The blunt wheel of a riding spur turns on a pin held across a steel fork. Distances are from the fork's outer near face.

- Near cheek: 0 to 3.15 mm, hole 4.9 mm.
- Slot: 3.15 to 6.85 mm, holding a brass wheel 3 mm thick with a 5 mm bore.
- Far cheek: 6.85 to 10 mm, hole 3.7 mm.
- Each cheek's outer face is 11 mm across, with its edge rounded 1 mm.
- The pin is fitted last and stays in for good. Fixing it must not squeeze the cheeks together, as the wheel has only 0.7 mm of side play.
- The wheel pushes with up to 150 N.
- Both ends are smooth, for they pass close to the horse.
- Wet, dusty use with a drop of oil; 4,000 a year.

The two hole sizes allow a shoulder. A 4.76 mm journal runs 6.85 mm from the head to the inside of the far cheek, and a 3.5 mm tail goes on through. Closing the tail then clamps the far cheek alone and leaves the fork open.

The tail's end is hollow, with a 2.5 mm bore, and is rolled over into a smooth bead 5.3 mm across. Rolling that thin tube takes about 4.7 mm² × 650 MPa = 3 kN. In the journal this is 170 MPa, below the 205 MPa yield, so the journal doesn't swell into the wheel's bore. The hollow reaches only 0.5 mm into the cheek, plus a short point, so the tail is solid where the wheel's push shears it.

The head is a low dome, 8.3 mm across and 2.9 mm high, which sits within the cheek's flat.

I head it from 304 stainless wire for the wet, and anneal it so that the rim doesn't split. Then it is tumbled and blackened.

CAD program (CadQuery, mm):

```python
"""Rowel pin. Without a tube, the pin as it is clinched."""

import math

import cadquery as cq

SHANK_W = 10
SLOT_W = 3.7
PIN_HEAD_D, PIN_HEAD_H = 8.3, 2.9
PIN_D = 4.76
JOURNAL_L = (SHANK_W + SLOT_W) / 2
PIN_TAIL_D = 3.5
PIN_BORE, PIN_BORE_IN, PIN_BORE_POINT, CLINCH_D = 2.5, 0.5, 0.75, 5.3  # the hollow end rolls over with too little force to swell the journal


def pin_side(tube):
    """(radius, z) from the floor of the bore to the edge of the head, with a length of tube standing out of the fork."""
    floor, end = PIN_BORE_IN - SHANK_W, -SHANK_W - tube
    return [(0, floor + PIN_BORE_POINT), (PIN_BORE / 2, floor), (PIN_BORE / 2, end), (PIN_TAIL_D / 2, end),
            (PIN_TAIL_D / 2, -JOURNAL_L), (PIN_D / 2, -JOURNAL_L), (PIN_D / 2, 0), (PIN_HEAD_D / 2, 0)]


tube = 0

# domed head, its centre on the axis
head_r = ((PIN_HEAD_D / 2) ** 2 + PIN_HEAD_H**2) / (2 * PIN_HEAD_H)
half = math.asin(PIN_HEAD_D / 2 / head_r) / 2
head_mid = (head_r * math.sin(half), PIN_HEAD_H - head_r + head_r * math.cos(half))

pin = (
    cq.Workplane("XZ")
    .polyline(pin_side(tube))
    .threePointArc(head_mid, (0, PIN_HEAD_H))
    .close()
    .revolve(360, (0, 0, 0), (0, 1, 0))
)

if not tube:
    bead_r = (CLINCH_D - PIN_BORE) / 4
    bead = (
        cq.Workplane("XZ")
        .moveTo(PIN_BORE / 2, -SHANK_W)
        .threePointArc((PIN_BORE / 2 + bead_r, -SHANK_W - bead_r), (CLINCH_D / 2, -SHANK_W))
        .close()
        .revolve(360, (0, 0, 0), (0, 1, 0))
    )
    pin = pin.union(bead)

result = pin
```
